A round housing, 190 mm across, sits on the robot's head and holds its eyes. From the housing's centre, the arm below offers four M4 screw places, 37.5 mm left and right, 35 mm ahead and 57 mm behind, and a 48 x 30 mm cable opening 22 mm ahead. On each side a foam handlebar grip passes under the housing, its top 2 mm above the arm. On top goes a 0.9 kg lidar on a 4 mm plate with M4 holes at 120 x 70 mm, its upper face 67.5 mm above the arm. An 80 x 20 x 20 mm depth camera looks forward from 25.5 mm above the arm, fixed from below by two M3 screws 45 mm apart, behind a curved dark window 2 mm thick that wraps 210 degrees. A 58 x 44 mm circuit board with four holes at 49 x 35 mm fits in the rear half. A lid closes the top, held by two 2.9 mm tapping screws through the housing's wall, 62 mm above the arm and 45 degrees to either side of the rear. 100 a year.

So many seats at different heights would make a moulding tool dear, and a hundred a year would not repay it. I sinter the drum in PA12 and paint it.

It is a cup 65 mm high with a 5 mm wall and a 3 mm floor. A pad 2.5 mm high under the floor stands on the arm round the four screws, so the drum's rim clears the grips by 0.5 mm. Four posts carry the lidar's plate. They are 12 mm thick at the top, widen to 18 mm at the floor against rocking, and take M4 inserts. They end at 61 mm, so the plate finishes level with the rim.

The camera stands on a plinth that is hollowed from below for its screws. In front, a 2 mm deep rebate takes the window flush. Behind it the wall is open over 150 degrees and 40 mm of height, which leaves a broad band to glue the window to. Four small bosses hold the board 6 mm off the floor.

The part in CadQuery (millimetres):

```python
"""Sensor drum. z = 0 under its floor, 2.5 mm above the arm; the robot looks toward -y."""

import cadquery as cq

CLEAR = {3: 3.4, 4: 4.5, 5: 5.5, 6: 6.6, 8: 9}
INSERT_HOLE, INSERT_L = 5, 6  # M4 heat-set insert
TAPPING_PILOT = 2.3  # for ST2.9 tapping screws
PANEL_PLAY = 0.3
MAST_D = 45
BAR_Z = 950
CHEEK_X = 37.5
DRUM_SCREWS_Y = (-303, -211)
RISER_Y = -290
RISER_SIZE = (48, 30)
DRUM_Y, DRUM_Z, DRUM_D, DRUM_H = -268, 975, 190, 65
DRUM_WALL, DRUM_FLOOR, DRUM_PAD_W, DRUM_POSTS, DRUM_POST_D = 5, 3, 100, (120, 70), 12
WINDOW_ARC = 210
WINDOW_LOW = 5
WINDOW_T = 2
VIEW_ARC, VIEW_LAP = 150, 10  # the opening behind the window
LID_EDGE = 2.5
LID_SCREW_TURNS = (45, 135)
LID_SCREW_DOWN = 5.5
LIDAR_PLATE_T = 4
CAMERA_AT = (-66, 23)
CAMERA_SCREW_X = 22.5
BOARD_MARGIN = 4.5
BOARDS = {"Power board": (120, 90), "Motion board": (100, 70), "Sensor board": (120, 80), "Stop board": (120, 38), "Head board": (58, 44)}
HEAD_BOARD_Y, HEAD_BOARD_BOSS = 42, 6
SIDES = (-1, 1)  # the robot's right, then its left


def grid(across, along, x=0, y=0):
    """The four corners of a bolt pattern."""
    return [(x + i * across / 2, y + j * along / 2) for i in SIDES for j in SIDES]


def rods(points, z, d, length):
    """Upright cylinders from height z; a negative length runs down."""
    return cq.Workplane("XY", origin=(0, 0, z)).pushPoints(points).circle(d / 2).extrude(length)


def sector(r0, r1, low, high, middle, arc):
    return (
        cq.Workplane("XZ")
        .polyline([(r0, low), (r1, low), (r1, high), (r0, high)])
        .close()
        .revolve(arc, (0, 0, 0), (0, 1, 0))
        .rotate((0, 0, 0), (0, 0, 1), middle - arc / 2)
    )


def board_holes(name, x=0, y=0):
    return grid(*(size - 2 * BOARD_MARGIN for size in BOARDS[name]), x, y)


DRUM_PAD = DRUM_Z - BAR_Z - MAST_D / 2
DRUM_SCREWS = [(s * CHEEK_X, y - DRUM_Y) for s in SIDES for y in DRUM_SCREWS_Y]
CAMERA_SCREWS = [(s * CAMERA_SCREW_X, CAMERA_AT[0]) for s in SIDES]

r = DRUM_D / 2
drum = (
    cq.Workplane("XY")
    .circle(r)
    .extrude(DRUM_H)
    .faces("<Z")
    .edges()
    .fillet(LID_EDGE)
    .cut(rods([(0, 0)], DRUM_H, DRUM_D - 2 * DRUM_WALL, DRUM_FLOOR - DRUM_H))
    .cut(sector(r - WINDOW_T, r + 1, WINDOW_LOW - PANEL_PLAY, DRUM_H + 1, -90, WINDOW_ARC + 1))
    .cut(sector(r - DRUM_WALL - 1, r + 1, WINDOW_LOW + VIEW_LAP, DRUM_H - VIEW_LAP, -90, VIEW_ARC))
)

# pad on the arm
pad = (
    cq.Workplane("XY", origin=(0, sum(DRUM_SCREWS_Y) / 2 - DRUM_Y, 0))
    .rect(DRUM_PAD_W, DRUM_SCREWS_Y[1] - DRUM_SCREWS_Y[0] + 20)
    .extrude(-DRUM_PAD)
    .edges("|Z")
    .fillet(10)
)
drum = drum.union(pad)

# posts under the lidar
post = cq.Solid.makeCone(DRUM_POST_D / 2 + 3, DRUM_POST_D / 2, DRUM_H - LIDAR_PLATE_T - DRUM_FLOOR)
posts = (
    cq.Workplane("XY", origin=(0, 0, DRUM_FLOOR))
    .pushPoints(grid(*DRUM_POSTS))
    .eachpoint(lambda loc: post.moved(loc), True)
)
drum = drum.union(posts).cut(rods(grid(*DRUM_POSTS), DRUM_H - LIDAR_PLATE_T, INSERT_HOLE, -INSERT_L - 2))

head_board = board_holes("Head board", y=HEAD_BOARD_Y)
drum = drum.union(rods(head_board, DRUM_FLOOR, 7, HEAD_BOARD_BOSS)).cut(
    rods(head_board, DRUM_FLOOR + HEAD_BOARD_BOSS, TAPPING_PILOT, -HEAD_BOARD_BOSS - DRUM_FLOOR)
)

# the camera's plinth
plinth = cq.Workplane("XY", origin=(0, CAMERA_AT[0], DRUM_FLOOR)).box(
    2 * CAMERA_SCREW_X + 12, 12, CAMERA_AT[1] - DRUM_FLOOR, centered=(True, True, False)
)
drum = (
    drum.union(plinth)
    .cut(rods(CAMERA_SCREWS, CAMERA_AT[1] - 4, CLEAR[3], 5))
    .cut(rods(CAMERA_SCREWS, CAMERA_AT[1] - 4, 7, -CAMERA_AT[1]))
)

riser = (
    cq.Workplane("XY", origin=(0, RISER_Y - DRUM_Y, DRUM_FLOOR))
    .rect(*RISER_SIZE)
    .extrude(-DRUM_FLOOR - DRUM_PAD)
    .edges("|Z")
    .fillet(6)
)
drum = drum.cut(riser).cut(rods(DRUM_SCREWS, DRUM_FLOOR, CLEAR[4], -DRUM_FLOOR - DRUM_PAD))

lid_screw = (
    cq.Workplane("YZ", origin=(r - 2 * DRUM_WALL, 0, DRUM_H - LID_SCREW_DOWN))
    .circle(CLEAR[3] / 2)
    .extrude(3 * DRUM_WALL)
)
for turn in LID_SCREW_TURNS:
    drum = drum.cut(lid_screw.rotate((0, 0, 0), (0, 0, 1), turn))

result = drum
```
